A battery pack lies on the aluminium floor of a small robot and must neither rattle, slide nor chafe.

- Pack: 138 x 42 x 27 mm, 0.37 kg, with a soft sleeve. It is centred on the floor.
- Two straps, 20 mm wide, hold it down at 56 mm either side of the middle. They come up through slots in the floor. Each slot is 22 mm long and runs from 9 to 23 mm off the long centre line, on both sides.
- The pack's underside must lie 2 mm above the floor.
- The pack is changed often by hand, so the part must stay behind on the floor.
- Dry rooms, 400 a year.

Since the height is fixed at 2 mm and the rest is an outline, I cut the pad from self-adhesive EPDM strip of that thickness with a steel-rule die. The adhesive keeps it on the floor when the pack is lifted out, and rubber gives the friction that smooth aluminium lacks.

The straps decide the shape. In the middle the pad is 86 x 40 mm, nearly the pack's full width, and it ends 2 mm short of the slots. Beyond that it narrows to a tail 18 mm wide, exactly the bar between the slots, and runs on to 136 mm overall. The pack is thus carried to within 1 mm of each end, while the straps pass freely beside the tails.

The outer corners have a 4 mm radius, as sharp ones would be the first to peel.

The part in CadQuery (millimetres):

```python
"""Battery pad."""

import cadquery as cq

BATTERY_PAD, PAD_TAIL, PAD_CORNER = (86, 40, 2), (136, 18), 4


pad = (
    cq.Workplane("XY")
    .rect(*BATTERY_PAD[:2])
    .extrude(BATTERY_PAD[2])
    .union(cq.Workplane("XY").rect(*PAD_TAIL).extrude(BATTERY_PAD[2]))
    .edges("|Z")
    .fillet(PAD_CORNER)
)

result = pad
```
